Each crawler has two driven axles, so plan for 300 a year. An axle carries a magnetic wheel at both ends and a gear between its bearings.

Positions along the axle, from the housing's front face:
- wheels, 15 mm bore, 26 wide: −2 to 24 and 116 to 142, each with a 1 mm shim behind it;
- bearings 15 × 32 × 9: 25 to 34, pressed on, and 106 to 115, which must slide off with the rear cover;
- lip seal for an 18 mm shaft: 81.5 to 88.5;
- gear, 15.03 mm bore, which slips on: 89.5 to 101.5, then a loose spacer up to the rear bearing.

Wheels and gear take 5 mm parallel keys. The axle passes 5 N m in a climb and 15 N m at the drive's peak. When the crawler is pulled off the pipe, each wheel drags at its middle with 500 N. The wheels must come off for renewal. The middle of the axle lies open to dust and damp.

An open axle that must not rust under a seal lip suggests stainless, and 303 turns well. It is turned, then the keyways are milled.

The middle is 18 mm for the seal. Its ends are shoulders, at 34 mm for the front bearing and at 89.5 mm for the gear. Everything else sits on 15 mm journals with different fits: 15.01 under the pressed bearing and the gear, 14.98 under the sliding bearing, 14.96 under the wheels.

The axle runs from −1.5 to 141.5 mm, half a millimetre short of each wheel's outer face, so a washer and an M6 screw in the end clamp the wheel and not the axle.

Pulling off both wheels bends the axle with 500 N × 18.5 mm all the way from one bearing's middle to the other's. That is about 28 MPa in a full 15 mm journal, and about 36 MPa at the gear, where the keyway weakens it. The flank of that keyway is the tighter spot: 15 N m is 2,000 N at the surface, on 2.6 × 5 mm of straight flank, or about 154 MPa at peak.

The model, in CadQuery:

```python
"""Axle. z runs back along it from the housing's front face. The wheels, the gear and the rear bearing slip on, the front bearing is pressed on."""

import cadquery as cq

LENGTH = 140
RING_PROUD = 2
WELL = 25
SPLIT = 102.5
GEAR_ROOM = 14
RIM = 8
POLE_STEP = 1
MAGNET_T = 8
POLE = RIM + POLE_STEP
WHEEL_W = 2 * POLE + MAGNET_T
JOURNAL, AXLE_D, AXLE_END, AXLE_THREAD = 15, 18, 1.5, (6, 15)
AXLE_BEARING = (15, 32, 9)
JOURNAL_TIGHT = 0.01
BEARING_SLIDE = 0.02  # the rear bearing's journal is so much smaller, so that the bearing comes off with the rear cover; the wheel clamps its inner ring
KEY = 5
KEY_SUNK = 3
WHEEL_KEY = 22
GEAR_KEY = 10
WHEEL_KEY_YS = (WHEEL_W / 2 - RING_PROUD, LENGTH + RING_PROUD - WHEEL_W / 2)
GEAR_W = 12
GEAR_Y = SPLIT - GEAR_ROOM + 1
AXLE_KEYS = [(WHEEL_KEY_YS[0], WHEEL_KEY), (GEAR_Y + GEAR_W / 2, GEAR_KEY), (WHEEL_KEY_YS[1], WHEEL_KEY)]
PITCH = {3: 0.5, 4: 0.7, 5: 0.8, 6: 1, 8: 1.25}


def tapped(body, z, inward, d, depth):
    """A blind thread, drilled three pitches deeper."""
    pitch = PITCH[d]
    thread = cq.Workplane("XY", origin=(0, 0, z)).circle(d / 2).extrude(inward * depth)
    drill = cq.Workplane("XY", origin=(0, 0, z)).circle((d - pitch) / 2).extrude(inward * (depth + 3 * pitch))
    return body.cut(thread).cut(drill)


r, slide, slip, thick = (JOURNAL + JOURNAL_TIGHT) / 2, (JOURNAL - BEARING_SLIDE) / 2, JOURNAL / 2 - 0.02, AXLE_D / 2
first, last, shoulder = -AXLE_END, LENGTH + AXLE_END, WELL + AXLE_BEARING[2]
axle = (
    cq.Workplane("XZ")
    .polyline([
        (0, first), (slip - 0.5, first), (slip, first + 0.5), (slip, WELL - 0.5), (r, WELL), (r, shoulder), (thick - 0.5, shoulder), (thick, shoulder + 1),
        (thick, GEAR_Y), (r, GEAR_Y), (r, GEAR_Y + GEAR_W), (slide, GEAR_Y + GEAR_W + 0.5), (slide, LENGTH - WELL), (slip, LENGTH - WELL + 0.5),
        (slip, last - 0.5), (slip - 0.5, last), (0, last),
    ])
    .close()
    .revolve(360, (0, 0, 0), (0, 1, 0))
)
for z, length in AXLE_KEYS:
    keyway = cq.Workplane("YZ", origin=(JOURNAL / 2 - KEY_SUNK, 0, z)).slot2D(length, KEY, 90).extrude(KEY)
    axle = axle.cut(keyway)
for z, inward in ((first, 1), (last, -1)):
    axle = tapped(axle, z, inward, *AXLE_THREAD)

result = axle
```
